This fork carries a robot's tilting tool head and its drive. Datum: the bend axis z, with x forward along the forearm.

- Forearm: 166 mm spigot and twelve M12 on a 200 mm circle, at x = −502.5.
- Head: 182 mm wide, its tail sweeping 132 mm round the axis, 120° each way. It turns in two 32920 bearings (140 mm outside), cup shoulders at z = ±107, each with a 120 mm shaft seal inboard.
- Gears in one cheek, module 4, 32 mm wide, from z = 129: wheel of 57 teeth on the axis, idler of 23 at (−155, 40), pinion of 17 at (−224, 0). The idler runs on an eccentric, whose pin lies 0.3 mm forward of the idler's centre and has a 44 mm foot, a 68 mm collar and an M16 screw. A needle bearing, 65 mm outside and 22 mm wide, carries the pinion.
- The pinion's gearbox, 116 mm square with a 56 mm pilot, and its motor lie inside, toward the forearm.
- Cables use the other cheek.

Loads: 2,011 N, 445 mm ahead of the axis; 3,200 N m peak about it. Gears in oil. 600 a year.

Both bearing seats and all gear centres belong in one rigid piece, so the fork, neck and gear case are a single ductile iron sand casting on one core. Cheeks and neck are milled, and the gear seats are fine bored or jig ground to a position of 0.04 mm. At peak the wheel's teeth push with 3,200 / 0.114 = 28 kN, and the idler's seat takes up to about twice that.

The gap between the cheeks is 186 mm, 2 mm clear of the head on each side. The throat lies at x = −142, 10 mm behind the sweeping tail, and its flanks follow the head's 120° limits.

Each cheek is a shallow tray with a 16 mm rim at z = ±143, which takes a cover on eleven M6. One tray holds gears and oil, the other the cables, with a window from the neck. The gearbox seats on a milled pad inside. Its four screws are sunk 14 mm into the floor of the gear side, where a key reaches them until the idler's pin is in; its collar then covers part of one, so the pin must come out before the gearbox can.

CAD program (CadQuery, mm):

```python
"""Wrist housing."""

import math
import cadquery as cq

PITCH = {3: 0.5, 4: 0.7, 5: 0.8, 6: 1, 8: 1.25, 10: 1.5, 12: 1.75, 16: 2, 20: 2.5, 24: 3}
HERE = cq.Location()
FLIP = cq.Location((0, 0, 0), (1, 0, 0), 180)
ALONG_X = cq.Location((0, 0, 0), (0, 1, 0), 90)


class Holes:
    # kind: drill, tap, ream, socket (reamed to its floor), or spot (flat bottom); a place's z points out of the metal; fine: a fine thread's pitch
    def __init__(self, name, kind, places, d, depth, fine=0):
        self.name, self.kind, self.places = name, kind, places
        self.d, self.depth, self.fine = d, depth, fine


def press(d):
    """Interference of a press fit: twice the tolerance of its seat or more."""
    return max(0.02, round(d / 2700, 2))


class Bearing:
    def __init__(self, bore, outside, width):
        self.bore, self.outside, self.width = bore, outside, width
        self.seat = outside - press(outside)


def polar(r, angle, x=0, y=0):
    return x + r * math.cos(math.radians(angle)), y + r * math.sin(math.radians(angle))


def pos(x, y, z=0):
    return cq.Location((x, y, z))


def about_z(angle):
    return cq.Location((0, 0, 0), (0, 0, 1), angle)


def spots(points, z=0, down=False):
    return [pos(x, y, z) * (FLIP if down else HERE) for x, y in points]


def ring(circle, count, z=0, start=0, down=False):
    return spots([polar(circle / 2, start + 360 * k / count) for k in range(count)], z, down)


def corners(a, b, x=0, y=0):
    return [(x + a, y - b), (x + a, y + b), (x - a, y + b), (x - a, y - b)]


def on(frame, places):
    return [frame * place for place in places]


def flat(places):
    return [p.toTuple()[0][:2] for p in places]


def oil_ports(name, places, depth):
    return Holes(name, "tap", places, PLUG_D, depth, PLUG_PITCH)


def radial(r, angle, z):
    """A place on a drum about z, looking outward."""
    return about_z(angle) * pos(r, 0, z) * ALONG_X


def gauge_seats(*places):
    """Each axis has two, one on each link; a two-pin gauge enters both at the axis's zero."""
    return Holes("calibration seats", "socket", list(places), 6, 8)


def box_circles(length, width, r, x=0, y=0):
    return [(*c, r) for c in corners(length / 2 - r, width / 2 - r, x, y)]


def centres(a, b):
    return GEAR_MODULE * (a + b) / 2


FOREARM = 1142.5
STOCK = 3  # machining stock on castings
LEAD_IN = 1
PLUG_D = 12
PLUG_PITCH = 1.5
CLEARANCE = {3: 3.4, 4: 4.5, 5: 5.5, 6: 6.6, 8: 9, 10: 11, 12: 13.5, 16: 17.5, 20: 22, 24: 26}
GEAR_MODULE = 4
WHEEL_5, IDLER, PINION_5 = 57, 23, 17  # teeth; set by the idler's eccentric to 1.2 arcmin of play on the bend axis
FORK_BEARING = Bearing(100, 140, 25)
FORK_CAGE = (131, 5)
FORK_CUP = 20
PINION_BEARING = Bearing(40, 65, 22)
FORK_SEAL = Bearing(100, 120, 8)
TUBE_FRONT = 640
TUBE_SPIGOT = 166
WRIST_BACK = TUBE_FRONT - FOREARM
FORK_GAP = 93
FORK_FLOOR = 127
FORK_FACE = 143
FORK_RIM = 16
FORK_SWEEP = 142
FORK_SHOULDER = FORK_FLOOR - FORK_CUP
CHEEK_R, LOBE_X, LOBE_R = 137, -215, 124
CHEEK = [(0, 0, CHEEK_R), (-120, 520, -400 + 4), (LOBE_X, 0, LOBE_R), (-120, -520, -400 + 4)]
CHEEK_POINTS = [polar(CHEEK_R - 8, a) for a in (-110, -66, -22, 22, 66, 110)] + [polar(LOBE_R - 8, a, LOBE_X) for a in (80, 130, 180, 230, 280)]
PINION_5_X, IDLER_REACH, IDLER_SPAN = -224, centres(WHEEL_5, IDLER), centres(IDLER, PINION_5)
IDLER_ANGLE = math.degrees(math.acos((IDLER_REACH ** 2 + PINION_5_X ** 2 - IDLER_SPAN ** 2) / (2 * IDLER_REACH * PINION_5_X)))
IDLER_XY = polar(IDLER_REACH, IDLER_ANGLE)  # off the line of centres, so that its eccentric moves it into both meshes at once
THROW = 0.3  # of the eccentric
IDLER_PIN = pos(IDLER_XY[0] + THROW, IDLER_XY[1])
IDLER_PIN_FOOT = 104
IDLER_FOOT_D = 44
IDLER_COLLAR, IDLER_SEAT = 68, FORK_FLOOR - 2
GEARBOX = 116
GEARBOX_PILOT = 56
GEARBOX_POINTS = corners(32, 36, PINION_5_X)
GEARBOX_SCREW_SEAT, GEARBOX_PAD = GEARBOX / 2 + 55, box_circles(122, 100, 26, PINION_5_X)
BEND_LIMIT, BRIDGE_OFFSET, FLANGE_RELIEF = 120, 101, 7  # the tilt body meets its buffer before the flange meets the fork
WRIST_BUFFERS = [about_z(side * BEND_LIMIT) * pos(135, side * BRIDGE_OFFSET) * cq.Location((0, 0, 0), (1, 0, 0), side * 90) for side in (1, -1)]
WRIST_TOOLING_Z, WRIST_TOOLING_X = [(-85, -62), (-85, 62)], corners(45, 16)
CHEEK_TOOLING, THROAT_TOOLING = spots(WRIST_TOOLING_Z, -FORK_FLOOR, True), on(ALONG_X, spots(WRIST_TOOLING_X, -FORK_SWEEP))  # capped after machining
SOCKET_BRACKET, SOCKET_FEET = FLIP * pos(-128, 0, FORK_FLOOR), spots([(-14, -36), (-14, 36)])  # holds the two sockets of the head's own motor in the cable cheek
WRIST_HOLES = [
    Holes("socket bracket", "tap", on(SOCKET_BRACKET, SOCKET_FEET), 6, 12),
    Holes("forearm screws", "tap", on(ALONG_X, ring(200, 12, WRIST_BACK, 15, down=True)), 12, 23),
    Holes("gear cover screws", "tap", spots(CHEEK_POINTS, FORK_FACE), 6, 14),
    Holes("cable cover screws", "tap", spots(CHEEK_POINTS, -FORK_FACE, True), 6, 14),
    Holes("idler screw", "tap", [IDLER_PIN * pos(0, 0, IDLER_PIN_FOOT - 1)], 16, 28),
    Holes("gearbox screw seats", "spot", spots(GEARBOX_POINTS, FORK_FLOOR), 18, FORK_FLOOR - GEARBOX_SCREW_SEAT),
    Holes("gearbox screws", "drill", spots(GEARBOX_POINTS, GEARBOX_SCREW_SEAT), CLEARANCE[10], 60),
    Holes("buffers", "tap", WRIST_BUFFERS, 6, 11),
    oil_ports("oil drains", spots(WRIST_TOOLING_Z, FORK_FLOOR), 38),  # tooling holes, plugged from the tray before the wheel covers them; the oil is changed through the cover's plugs
    Holes("tooling holes", "drill", CHEEK_TOOLING, 10, 38),
    Holes("fixture holes", "drill", THROAT_TOOLING, 10, 22),
    gauge_seats(radial(CHEEK_R + 1, 90, -110)),  # for the bend axis; the head has the other
]


def belt_spans(circles, inset=0):
    """Start, middle and end of each arc of a belt laid anticlockwise round circles (x, y, r); a negative r curves inward."""
    wheels = [(x, y, r - inset) for x, y, r in circles]
    normals = [math.degrees(math.atan2(b[1] - a[1], b[0] - a[0]) - math.acos((a[2] - b[2]) / math.dist(a[:2], b[:2]))) for a, b in zip(wheels, wheels[1:] + wheels[:1])]
    spans = []
    for (x, y, r), start, end in zip(wheels, normals[-1:] + normals[:-1], normals):
        sweep = (end - start) % 360 if r > 0 else -((start - end) % 360)
        spans.append([polar(r, start + sweep * k / 2, x, y) for k in range(3)])
    return spans


def belt(circles, inset=0, z=0):
    """A closed belt outline at height z, ready to extrude."""
    spans = belt_spans(circles, inset)
    sketch = cq.Workplane("XY", origin=(0, 0, z)).moveTo(*spans[0][0])
    for (_, middle, end), following in zip(spans, spans[1:] + spans[:1]):
        sketch = sketch.threePointArc(middle, end).lineTo(*following[0])
    return sketch.close()


def turned(profile, at=HERE):
    """Revolves corners (r, z) about z."""
    return cq.Workplane("XZ").polyline(profile).close().revolve(360, (0, 0, 0), (0, 1, 0)).val().moved(at)


def disc(d, z0, z1, at=HERE):
    return cq.Workplane("XY", origin=(0, 0, z0)).circle(d / 2).extrude(z1 - z0).val().moved(at)


def seat(d, mouth, floor, at=HERE):
    """A fitted bore with a lead-in at its mouth."""
    way, r = math.copysign(1, floor - mouth), d / 2
    return turned([(0, mouth - way), (r + LEAD_IN + 1, mouth - way), (r, mouth + way * LEAD_IN), (r, floor), (0, floor)], at)


def cast_body(circles, levels, at=HERE):
    """A drafted body on a belt outline: levels are (z, inset) or (z, inset, edge radius)."""
    body = cq.Workplane(obj=cq.Solid.makeLoft([belt(circles, level[1], level[0]).val() for level in levels], True))
    for z, _, r in (level for level in levels if len(level) > 2):
        body = body.edges().filter(lambda e: abs(e.Center().z - z) < 1e-4).fillet(r)
    return body.val().moved(at)


def hole_profile(holes):
    r, depth = holes.d / 2, holes.depth
    if holes.kind == "spot":
        return [(0, STOCK), (r, STOCK), (r, -depth), (0, -depth)]
    core, deep = drilled(holes)
    step = [(r, -depth)] * (core < holes.d) + [(core / 2, -depth)] * (deep > depth)
    return [(0, STOCK), (r, STOCK), *step, (core / 2, -deep), (0, -deep - core * 0.3)]


def drilled(holes):
    """The drill's diameter, and the depth of that full diameter."""
    if holes.fine:
        return holes.d - holes.fine, holes.depth + 2 * holes.fine
    if holes.kind == "tap":
        return {8: 6.8, 12: 10.2}.get(holes.d, holes.d - PITCH[holes.d]), holes.depth + 2 * PITCH[holes.d]
    return (holes.d - 0.2, holes.depth + (holes.kind == "ream")) if holes.kind in ("ream", "socket") else (holes.d, holes.depth)


def drill(body, *patterns):
    bits = [turned(hole_profile(holes), place) for holes in patterns for place in holes.places]
    return cq.Workplane(obj=body.val().cut(*bits).clean())


def slot(length, width, x=0, y=0):
    return [(x - (length - width) / 2, y, width / 2), (x + (length - width) / 2, y, width / 2)]


def fork_gap(reach, grow=0):
    """What the tilt body sweeps between the cheeks, from -reach to reach."""
    offset = BRIDGE_OFFSET + grow
    outer = [(300, offset)] if grow else [(152, offset), (182, offset + FLANGE_RELIEF), (300, offset + FLANGE_RELIEF)]
    throat, *edge = flat(on(about_z(BEND_LIMIT), spots([(2 * (FORK_SWEEP + grow) - math.sqrt(3) * offset, offset), *outer])))
    half = [throat, *edge, (200, edge[-1][1])]
    return (
        cq.Workplane("XY", origin=(0, 0, -reach))
        .polyline(half + [(x, -y) for x, y in half[::-1]])
        .close()
        .extrude(2 * reach)
        .edges("|Z")
        .filter(lambda e: abs(abs(e.Center().y) - throat[1]) < 1)
        .fillet(40)
    )


# outside of the casting
rows = [(WRIST_BACK - STOCK, 226, 226, 112), (-470, 227, 227, 112), (-400, 240, 232, 104), (-330, 264, 238, 88), (-235, 278, 242, 70)]  # x, width, height, corner
neck = cq.Solid.makeLoft([belt(box_circles(width, height, r), z=x).val() for x, width, height, r in rows])
skin = cq.Workplane(obj=cast_body(CHEEK, [(-FORK_FACE - STOCK, 0), (0, -3), (FORK_FACE + STOCK, 0)])).union(neck.moved(ALONG_X))
for side in (HERE, FLIP):
    skin = skin.union(cast_body(slot(170, 84, -365), [(90, -10), (134, 4, 12)], side))  # a solid bulge on each side of the neck

# inside of the casting
room = (
    cq.Workplane(obj=cast_body(box_circles(186, 200, 80), [(-468, 14), (-420, 0), (-150, 0)], ALONG_X))
    .cut(fork_gap(120, 16))
    .cut(cast_body(box_circles(GEARBOX - 20, 91, 16, PINION_5_X), [(GEARBOX / 2 - STOCK, 0), (110, -3)]))
    .union(disc(TUBE_SPIGOT - 2 * STOCK, WRIST_BACK - 60, -440, ALONG_X))
    .union(belt(box_circles(128, 110, 30, PINION_5_X), z=-FORK_FACE).extrude(FORK_FACE - 40))  # window to the cable cheek
    .union(fork_gap(FORK_GAP))
    .cut(cast_body(slot(70, 40, IDLER_XY[0] - 15, IDLER_XY[1]), [(GEARBOX / 2 + 3, 0, 4), (110, -3)]))  # boss for the idler's screw
    .union(disc(FORK_SEAL.outside - 2 * STOCK, -FORK_FACE, FORK_FACE))
    .union(disc(GEARBOX_PILOT - 2 * STOCK, 40, FORK_FACE, pos(PINION_5_X, 0)))
)
for side in (HERE, FLIP):
    room = room.union(cast_body(CHEEK, [(FORK_FLOOR, FORK_RIM, 2), (FORK_FACE + 30, FORK_RIM - 1)], side))

# machining
housing = (
    skin.cut(room)
    .cut(disc(250, WRIST_BACK - 10, WRIST_BACK, ALONG_X))
    .cut(seat(TUBE_SPIGOT, WRIST_BACK, WRIST_BACK + 8, ALONG_X))
)
for side in (HERE, FLIP):
    housing = (
        housing.cut(belt(CHEEK, -5, FORK_FACE).extrude(10).val().moved(side))
        .cut(seat(FORK_BEARING.seat, FORK_FLOOR, FORK_SHOULDER, side))
        .cut(disc(FORK_CAGE[0], FORK_SHOULDER - FORK_CAGE[1], FORK_SHOULDER, side))
        .cut(seat(FORK_SEAL.outside, FORK_SHOULDER - FORK_CAGE[1], FORK_GAP - 1, side))
    )
housing = (
    housing.cut(disc(IDLER_COLLAR + 4, IDLER_SEAT, FORK_FLOOR + 1, IDLER_PIN))
    .cut(seat(IDLER_FOOT_D, IDLER_SEAT, IDLER_PIN_FOOT - 1, IDLER_PIN))
    .cut(seat(PINION_BEARING.seat, FORK_FLOOR, FORK_FLOOR - PINION_BEARING.width, pos(PINION_5_X, 0)))
    .cut(disc(GEARBOX_PILOT, 40, FORK_FLOOR, pos(PINION_5_X, 0)))
    .cut(belt(GEARBOX_PAD, z=GEARBOX / 2 - 10).extrude(10))
)

result = drill(housing, *WRIST_HOLES)
```
